We need 20 brackets a year to join a printer's leaning uprights to the rear ends of its base rails. The datum is the bottom edge of the rail's end face, at mid width, on the bench. The rail is 40 x 40 mm; its end has four M5 threads on a 20 mm square and a 14 mm round hollow, both centred 20 mm up.

The upright is 20 mm deep and 40 mm wide and leans 45° forward over the rail. Its lower end is centred 25 mm behind the rail's end and 32 mm up, with two M5 threads along its axis, 20 mm apart across the width. Struts later steady the upright, but until they are fitted each bracket holds about 3.5 N m tipping it forward. Room temperature.

Until the struts go on, this bracket alone keeps the upright from falling forward. The upright therefore sits in a right-angled notch: its end rests on one face, and 21 mm of its front leans on the other. The 3.5 N m presses there with about 3,500 / 21 = 170 N, which a thick PLA block takes.

Two M5 screws run up the upright's axis through a 12 mm seat. Two more pass through a 10 mm wall into the rail's lower threads; the upright stands in the way of the upper pair. All four have washers, which spread the load on the plastic, in 10.5 mm wells open to a driver from behind or below.

A 13.7 mm pilot enters the rail's hollow and centres the bracket while it is screwed on. It prints on its side with support, so the layers lie in the plane of tipping, and five walls thicken the plastic round the screws.

CAD program (build123d, mm):

```python
"""Tilt bracket. Butts on a rail's rear end at x = 0, and seats an upright in its notch."""

import math
from build123d import *

CLEAR = {2: 2.4, 3: 3.4, 4: 4.5, 5: 5.5}
WASHER = {3: (7, 3.2, 0.5), 4: (9, 4.3, 0.8), 5: (10, 5.3, 1)}  # ISO 7089: outside, bore, thickness
GRID = 20
HOLLOW_D = 14
RAIL = 40
RAIL_X = -237
TILT = 45
HEEL_X, HEEL_Z = -262, 32  # middle of the uprights' lower ends
TILT_L, TILT_SEAT, TILT_WALL = 55, 12, 10
SIN, COS = math.sin(math.radians(TILT)), math.cos(math.radians(TILT))
PX = (1, 0, 0)
NX = (-1, 0, 0)
PY = (0, 1, 0)
PZ = (0, 0, 1)
CUT = Mode.SUBTRACT


def boss(d, start, way, length, mode=Mode.ADD):
    with Locations(Plane(start, z_dir=way)):
        Cylinder(d / 2, length, align=(Align.CENTER, Align.CENTER, Align.MIN), mode=mode)


def bore(d, start, way, length):
    boss(d, start, way, length, CUT)


def taper(d0, d1, start, way, length, mode=CUT):
    with Locations(Plane(start, z_dir=way)):
        Cone(d0 / 2, d1 / 2, length, align=(Align.CENTER, Align.CENTER, Align.MIN), mode=mode)


def outline(points, radius=0):
    """A flat outline; a corner is (x, y), rounded by radius, or (x, y, its own radius)."""
    with BuildSketch(mode=Mode.PRIVATE) as sketch:
        add(Face(Wire.make_polygon([p[:2] for p in points])))
        for p in points:
            if r := p[2] if len(p) > 2 else radius:
                fillet(sketch.vertices().sort_by_distance((p[0], p[1], 0))[0], r)
    return sketch.sketch


def prism(points, axis, start, end, radius=0, mode=Mode.ADD):
    """An outline in (y, z), (x, z) or (x, y), drawn out along axis "x", "y" or "z"."""
    plane, way = {"x": (Plane.YZ.offset(start), PX), "y": (Plane.XZ.offset(-start), PY), "z": (Plane.XY.offset(start), PZ)}[axis]
    extrude(plane * outline(points, radius), amount=end - start, dir=way, mode=mode)


heel = Vector(HEEL_X - RAIL_X, 0, HEEL_Z)
toe = heel + Vector(COS, 0, -SIN) * (GRID / 2)
rise, down = RAIL - toe.Z, (-SIN, 0, -COS)
with BuildPart() as bracket:
    prism([(-TILT_L, 0), (0, 0), (0, RAIL), (toe.X + rise * SIN / COS, RAIL), (toe.X, toe.Z), (toe.X - rise * COS / SIN, RAIL), (-TILT_L, RAIL)], "y", -RAIL / 2, RAIL / 2)
    boss(HOLLOW_D - 0.3, (0, 0, RAIL / 2), PX, 4)  # pilot in the rail's hollow
    taper(HOLLOW_D - 0.3, HOLLOW_D - 2.3, (4, 0, RAIL / 2), PX, 1, Mode.ADD)
    for y in (-GRID / 2, GRID / 2):
        bore(CLEAR[5], (0, y, GRID / 2), NX, TILT_WALL)
        bore(WASHER[5][0] + 0.5, (-TILT_WALL, y, GRID / 2), NX, TILT_L)
        bore(CLEAR[5], heel + Vector(0, y, 0), down, TILT_SEAT)
        bore(WASHER[5][0] + 0.5, heel + Vector(0, y, 0) + Vector(down) * TILT_SEAT, down, TILT_L)

result = bracket.part
```
